A cable channel runs down the back of a camera gimbal's arm and needs a lid. The parts that turn with this arm are too heavy in front of the axis, so any mass here is welcome.

Datum: the turning axis at the arm's lower cup face; x to the rear, z up.
- The arm's outer face slopes at 45° from (x 15.8, z 5.9) to (30.7, -9), then runs straight down at x = 30.7.
- Rebate in that face: 1 mm deep, 9.7 mm wide, starting 0.6 mm down the slope with R1.6 corners. At the arm's bend, from z = -10 up to the slope, it is 0.3 mm deeper, to clear the inside radius of a bent lid. The lid may not stand proud.
- Below lies a round motor housing, 19.6 mm across, its axis along x at z = -23.8.
- One M1.6 countersunk screw at x = 30.7, z = -12.
- Outdoor use, -10 to 55 °C. The lid must come off for a cable change. 500 a year.

Mass is wanted and the rebate fixes the volume, so density is what I can choose. In brass the lid weighs about 2 g (9.3 x 25 x 1 mm at 8.5 g/cm³); in aluminium it would be 0.6 g.

It is a strip of 1 mm sheet, laser cut and bent once by 45°, with an inside radius of 1 mm. That fills the rebate's depth and lies flush. The strip is 9.3 mm wide, which leaves 0.2 mm each side for the black paint and the bend's tolerance. Its upper corners follow the rebate's R1.6.

The lower end is cut to an arc of 10 mm radius, 0.2 mm clear of the motor housing. The rebate keeps the strip from turning, so one screw is enough. The countersink is 0.7 mm deep and fits the sheet, but only about 0.2 mm of metal is left between its edge and the arc, so that spot needs care in deburring. The hole's edge is also only 1.3 mm from the bend, where 3 mm is usual for a hole that is cut first, so it is drilled and countersunk after bending.

The part in CadQuery (millimetres):

```python
"""Yaw channel cover, of brass: it lies behind the yaw axis and adds to the counterweight."""

import math
import cadquery as cq

M16_CLEAR = 1.8
M16_CSK = 3.2
JOINT_D = 19.6
ARM_T = 5.9
KNEE = 15.8
CRANK = 9
DROP = 23.8
REACH = KNEE + CRANK + ARM_T
SLOPE_L = (CRANK + ARM_T) * math.sqrt(2)
COVER_T, COVER_W, COVER_START, COVER_CORNER, COVER_PLAY, COVER_SCREW = 1, 9.7, 0.6, 1.6, 0.2, 3
STATOR_END = cq.Plane((0, 0, -DROP), xDir=(0, 1, 0), normal=(1, 0, 0))  # the next joint on that arm
SLOPE = cq.Plane((KNEE, 0, ARM_T), xDir=(1, 0, -1), normal=(1, 0, 1))  # the arm's outer slope
ARM_BACK = cq.Plane((REACH, 0, -CRANK), xDir=(0, 0, -1), normal=(1, 0, 0))  # its outer face past the bend


width = COVER_W - 2 * COVER_PLAY
start = COVER_START + COVER_PLAY

outer = [(KNEE, ARM_T), (REACH, -CRANK), (REACH, -DROP)]
inner = [(REACH - COVER_T, -DROP), (REACH - COVER_T, -CRANK - COVER_T * math.tan(math.pi / 8)), (KNEE - COVER_T * math.sqrt(2), ARM_T)]
strip = (
    cq.Workplane("XZ")
    .polyline(outer + inner)
    .close()
    .extrude(width / 2, both=True)
    .edges("|Y")
    .edges(cq.selectors.NearestToPointSelector((outer[1][0], 0, outer[1][1])))
    .fillet(2 * COVER_T)
    .edges("|Y")
    .edges(cq.selectors.NearestToPointSelector((inner[1][0], 0, inner[1][1])))
    .fillet(COVER_T)
)

lower = cq.Workplane("XY", origin=(REACH, 0, -CRANK)).rect(2 * ARM_T, width).extrude(-DROP)
joint = cq.Workplane(STATOR_END).circle(JOINT_D / 2 + COVER_PLAY).extrude(2 * REACH)

cover = (
    cq.Workplane(SLOPE)
    .center(start + SLOPE_L / 2, 0)
    .rect(SLOPE_L, width)
    .extrude(-2 * CRANK)
    .edges(cq.selectors.ParallelDirSelector(SLOPE.zDir))
    .fillet(COVER_CORNER)
    .union(lower)
    .intersect(strip)
    .cut(joint)
    .copyWorkplane(cq.Workplane(ARM_BACK))
    .center(COVER_SCREW, 0)
    .cskHole(M16_CLEAR, M16_CSK, 90)
)

result = cover
```
